- Carries a drone's flight controller on soft mounts, so that its motion sensors see less of the rotors' vibration.
- Datum: centre of the controller.
- Controller: 76 x 44 mm, 95 g, with M3 threads underneath at x = ±26, y = ±15.
- Soft mounts: four, with M3 threads, at x = ±50, y = ±50; each has a stiffness of 0.6 N/mm.
- The rotors turn at 37 Hz or more in hover. The suspended mass should swing below 25 Hz.
- Leads rise from a round opening of 124 mm in the deck below. They must reach plugs on the controller's ends and pass its long sides.
- Sheltered from rain.
- One a drone, 50 a year.

Mass matters both ways here: too little, and the suspension swings too fast. A 2 mm plate of 7075-T6 brings controller, plate and screws to about 0.13 kg. On four mounts that gives √(2,400 / 0.13) / 2π = 22 Hz, under the 25 Hz asked for and well below the rotors' 37 Hz.

The plate is flat, so it is laser-cut in one go, then tumbled and anodised. It starts as a square of 112 mm, which just takes in the feet of the four mounts. Notches in all four sides leave a seat of 88 x 56 mm under the controller. Leads from the opening below rise through these notches to the plugs, without bending round the plate's edge.

Between the notches, four short arms run to the mounts. They are about 9 mm wide at their narrowest, and the notches have 12 mm corner radii there. A window of 36 x 32 mm lightens the middle, inside the controller's screws. All holes are 3.4 mm, for M3 screws.

The model, in build123d:

```python
"""Controller plate."""

from build123d import *

CLEAR = {3: 3.4, 4: 4.5, 5: 5.5}
FC_PLATE, FC_PLATE_T, FC_SEAT, FC_NOTCH = 112, 2, (88, 56), 76
DAMPERS = [(x, y) for x in (-50, 50) for y in (-50, 50)]
FC_HOLES = [(x, y) for x in (-26, 26) for y in (-15, 15)]
CUT = Mode.SUBTRACT

with BuildPart() as plate:
    with BuildSketch():
        RectangleRounded(FC_PLATE, FC_PLATE, 6)
        with GridLocations(FC_SEAT[0] + FC_NOTCH, 0, 2, 1):
            RectangleRounded(FC_NOTCH, FC_NOTCH, 12, mode=CUT)
        with GridLocations(0, FC_SEAT[1] + FC_NOTCH, 1, 2):
            RectangleRounded(FC_NOTCH, FC_NOTCH, 12, mode=CUT)
        RectangleRounded(36, 32, 6, mode=CUT)
        with Locations(*DAMPERS, *FC_HOLES):
            Circle(CLEAR[3] / 2, mode=CUT)
    extrude(amount=FC_PLATE_T)

result = plate.part
```
